In the plug connection of a solenoid coil, this conductor earths both the coil's iron frame and the plug's fixing screw.

Datum: the plug's centre line, with heights from the coil's axis.
- The frame's flat top is at 10.5 mm.
- A threaded brass insert for the screw, 4 mm across, stands on the centre line with its lower end at 11 mm. It needs a soldered joint, as does the frame.
- The contact tongue stands 4.7 mm from the centre line and fits a socket slot 3.2 x 1 mm.
- The two live tongues end at 21.5 mm. Earth must make first and break last.
- Plastic is later moulded round everything below 15 mm.
- A spring contact presses on the tongue with about 3 N.
- 200,000 a year.

The gap between frame and insert is 0.5 mm, and a strip of that thickness fills it exactly. So one L-shaped strip can be tongue and earth link together: its foot lies on the frame, and the insert stands on the foot. One soldering joins all three.

The foot runs from the tongue, 4.7 mm out, to 2 mm beyond the centre line, so it passes right across under the insert. The tongue is 2.8 mm wide, 0.2 mm clear at each side of its slot, and rises to 23 mm. That is 1.5 mm above the live ones, so earth connects first.

C260 brass bends well and solders easily. The strip is blanked and bent in a progressive die with an inside radius equal to its thickness, then tinned for the joint and the sliding contact.

The part in OpenSCAD (millimetres):

```openscad
// Earth blade. x counts from the middle of the tongue, so the plug's centre line is at x = -BLADE_AT;
// z counts from the coil's axis.

$fn = 96;

PLINTH_TOP = 15;
YOKE_ROOM = 9;
BRIDGE_T = 1.5;
YOKE_TOP = YOKE_ROOM + BRIDGE_T;
BLADE_AT = 4.7;  // industrial form C, 9.4 apart
BLADE_W = 2.8;
BLADE_T = 0.5;
BLADE_TOP = PLINTH_TOP + 6.5;
INSERT_D = 4;
EARTH_TOP = BLADE_TOP + 1.5;  // earth makes first and breaks last
EARTH_FOOT = YOKE_TOP + BLADE_T / 2;  // it lies on the bridge, under the plug screw's insert
EARTH_END = -BLADE_AT - INSERT_D / 2;
thickness = BLADE_T;
radius = BLADE_T;  // inside the bend
width = BLADE_W;

// points of an arc about c, from angle a to angle b
function arc(c, r, a, b, n = $fn / 4) =
    [for (i = [0 : n]) let (t = a + (b - a) * i / n) c + r * [cos(t), sin(t)]];

module blade_profile() {
    bend = [-radius - thickness / 2, EARTH_FOOT + radius + thickness / 2];

    polygon(concat(
        [[thickness / 2, EARTH_TOP]],
        arc(bend, radius + thickness, 0, -90),
        [[EARTH_END, EARTH_FOOT - thickness / 2],
         [EARTH_END, EARTH_FOOT + thickness / 2]],
        arc(bend, radius, -90, 0),
        [[-thickness / 2, EARTH_TOP]]
    ));
}

rotate([90, 0, 0])
    linear_extrude(height = width, center = true)
        blade_profile();
```
